A rising ball screw must push a load cell with up to 13.2 kN, 15.8 in a fault, and carry the moving platen along; the piece that joins the three is needed 300 times a year. Measured down from the platen's underside, which has a 37 mm seat 3.5 deep round the axis and four M5 threads on a 46 mm circle at 45 degrees to the line of the columns, the 32 mm load cell stands at level 0, the screw's 12.2 mm spigot ends at 8 and its shoulder lies at 24, and at 17.5 the spigot has a cross slot for a 4 mm pin, which is driven in from the front right, 25 degrees from the line of the columns, and takes 14 N m. At its lowest it lands on a fixed collar with a 24 mm felt ring in its top, and a nearby rod leaves 47 mm from the axis.

Thrust should pass straight from screw to load cell, so the spigot's end bears on the floor of a blind bore. In a fault the 8 mm of steel above it is sheared at 15,800 / (π × 12.5 × 8) = 50 MPa, which C45 bears easily.

The bore is 12.5 mm, leaving the spigot 0.15 to float each way. The platen's guides then cannot press the screw sideways. A cross hole for the 4 mm pin takes the torque: 14 / 0.0125 = 1,120 N at each side of the bore.

On top, a rim 3 mm high fits the platen's 37 mm seat and centres the piece. The flange, 62 x 10 mm, takes four M5 screws.

The boss is 27 mm across, wider than the felt, so it lands on the collar's metal. It ends 0.5 above the screw's shoulder, which carries nothing.

Being round, it is turned, then drilled and nickel-plated.

The part in OpenSCAD (millimetres):

```openscad
// Ram flange. z = 0 is the boss's lower end and z runs up: the platen's underside lies at RAM_H.
// x runs to the right, along the line of the columns.

$fn = 96;

CLEARANCE_5 = 5.5;
EDGE = 0.5;  // broken edges of machined pieces
FINE_EDGE = 0.3;
SLIP = 0.03;  // play of a spigot in its H7 seat
RAM_FLANGE_D = 62;
RAM_FLANGE_T = 10;
RAM_D = 27;
RAM_H = 23.5;
RAM_PCD = 46;
RAM_BORE = 12.5;
RAM_BORE_L = 15.5;
RAM_PIN_D = 4;
RAM_PIN_H = 6;
PILOT_D = 37;
PILOT_BORE = 33;
PILOT_H = 3;
RAM_PIN_ANGLE = -25;  // a punch in line with the pin passes 18 clear of the column
eps = 0.1;

// Half section of the turned piece: radius, height.
module ram_profile() {
    ram_r = RAM_D / 2;
    flange_r = RAM_FLANGE_D / 2;
    flange_z = RAM_H - RAM_FLANGE_T;
    pilot_r = (PILOT_D - SLIP) / 2;
    pilot_bore_r = PILOT_BORE / 2;
    top = RAM_H + PILOT_H;
    bore_r = RAM_BORE / 2;

    polygon([
        // ram
        [bore_r + EDGE, 0],
        [ram_r - EDGE, 0],
        [ram_r, EDGE],
        [ram_r, flange_z],
        // flange
        [flange_r - EDGE, flange_z],
        [flange_r, flange_z + EDGE],
        [flange_r, RAM_H],
        // pilot
        [pilot_r, RAM_H],
        [pilot_r, top - FINE_EDGE],
        [pilot_r - FINE_EDGE, top],
        [pilot_bore_r + FINE_EDGE, top],
        [pilot_bore_r, top - FINE_EDGE],
        [pilot_bore_r, RAM_H],
        [0, RAM_H],
        // blind bore
        [0, RAM_BORE_L],
        [bore_r, RAM_BORE_L],
        [bore_r, EDGE]
    ]);
}

// Four places on a bolt circle.
module ring_of(pcd, start = 0) {
    for (k = [0:3])
        rotate([0, 0, start + 90 * k])
            translate([pcd / 2, 0, 0])
                children();
}

difference() {
    rotate_extrude()
        ram_profile();

    ring_of(RAM_PCD, 45)
        translate([0, 0, RAM_H - RAM_FLANGE_T - eps])
            cylinder(d = CLEARANCE_5, h = RAM_FLANGE_T + 2 * eps);

    translate([0, 0, RAM_PIN_H])
        rotate([0, 90, RAM_PIN_ANGLE])
            cylinder(d = RAM_PIN_D, h = RAM_D + 2 * eps, center = true);
}
```
